This plate closes the underside of a quadcopter's body. It clamps four 8 mm thick arms against a plate above them, and carries the payload. 2,000 a year.

Datum: plate centre, x across, y fore and aft.
- M3 bolts from below hold the arms at (±29, ±36), (±10, ±42) and (±31.5, ±64). M3 board screws pass at (±15.25, ±15.25).
- The arms leave at the four corners, 36° from the x axis. Each brings up to 9.4 N m of bending from its motor's thrust.
- The payload's bracket screws in from below and needs M3 threads at (±25, ±50). Together they carry 115 N downward.
- A damaged arm is slid outward over the upper face with the plate in place, so nothing may stand above that face.
- Outdoor use; every gram counts.

Two jobs set the shape: holding the arm roots flat, and giving the payload threads that don't stand proud. 3 mm of 6061 is stiff, cheap to laser-cut and takes clinch nuts.

The payload's nuts go in from the arm side, so the load pulls them into their seats. Each lies in a counterbore 7 mm wide and 1.7 mm deep. A 1.5 mm high nut then ends 0.2 mm below the face, and 1.3 mm of plate is left under it. The router makes these counterbores after the laser.

The outline, about 88 × 151 mm, follows the bolts: wide lobes under the arms, a waist of 56 mm between them, and ends cut back where no arm lies. A centre window of 18 × 68 mm and eight small ones between the bolts take out weight. Bolt holes are 3.2 mm. Outer corners are rounded to 3 mm.

CAD program (FreeCAD, mm):

```python
"""Bottom plate."""

import FreeCAD as App
import Part
from FreeCAD import Vector

CORNERS = [(1, -1), (-1, -1), (-1, 1), (1, 1)]
BOTTOM_T = 3
M3_HOLE = 3.2
PRESS_NUT_HOLE = 4.2
STACK_PITCH = 30.5  # standard 30.5 mm board pattern, M3
ARM_POST = (31.5, 64)
STACK_BOLT = (STACK_PITCH / 2, STACK_PITCH / 2)
ARM_BOLTS = [(29, 36), (10, 42)]
PAYLOAD_NUT = (25, 50)  # four M3 in the bottom plate take the payload's bracket
NUT_SINK_D, NUT_SINK_H = 7, 1.7  # these nuts lie in counterbores, so that an arm slides out over them
EDGE_R = 3
DECK_WINDOW_R = 1.5
BOTTOM_EDGE = [(28, 22), (43, 40), (44, 68), (36, 76.5), (12, 59)]
BOTTOM_WINDOWS = [[(13, 21), (24, 21), (27, 30), (13, 36)], [(32, 42), (38, 42), (39.5, 58), (32, 58)]]
CENTRE_WINDOW = (18, 68)  # in both plates


def four(*points):
    return [(sx * x, sy * y) for x, y in points for sx, sy in CORNERS]


def whole(half):
    """A closed outline from its half at +x."""
    return half + [(-x, y) for x, y in reversed(half)]


def rounded(points, radius):
    """A plate of a polygon with all its corners rounded."""
    outline = Part.makePolygon([Vector(x, y, 0) for x, y in points + points[:1]])
    plate = Part.Face(outline).extrude(Vector(0, 0, BOTTOM_T))
    uprights = [e for e in plate.Edges if e.BoundBox.ZLength > BOTTOM_T / 2]
    return plate.makeFillet(radius, uprights)


PRESS_NUTS = four(*ARM_BOLTS, STACK_BOLT)

plate = rounded(whole([(x, -y) for x, y in reversed(BOTTOM_EDGE)] + BOTTOM_EDGE), EDGE_R)

cuts = [rounded([(sx * x, sy * y) for x, y in window], DECK_WINDOW_R) for window in BOTTOM_WINDOWS for sx, sy in CORNERS]
cuts.append(rounded(four((CENTRE_WINDOW[0] / 2, CENTRE_WINDOW[1] / 2)), EDGE_R))
for x, y in PRESS_NUTS + four(ARM_POST):
    cuts.append(Part.makeCylinder(M3_HOLE / 2, BOTTOM_T + 2, Vector(x, y, -1)))
for x, y in four(PAYLOAD_NUT):
    cuts.append(Part.makeCylinder(PRESS_NUT_HOLE / 2, BOTTOM_T + 2, Vector(x, y, -1)))
    cuts.append(Part.makeCylinder(NUT_SINK_D / 2, NUT_SINK_H + 1, Vector(x, y, BOTTOM_T - NUT_SINK_H)))

result = plate.cut(cuts)
Part.show(result)
```
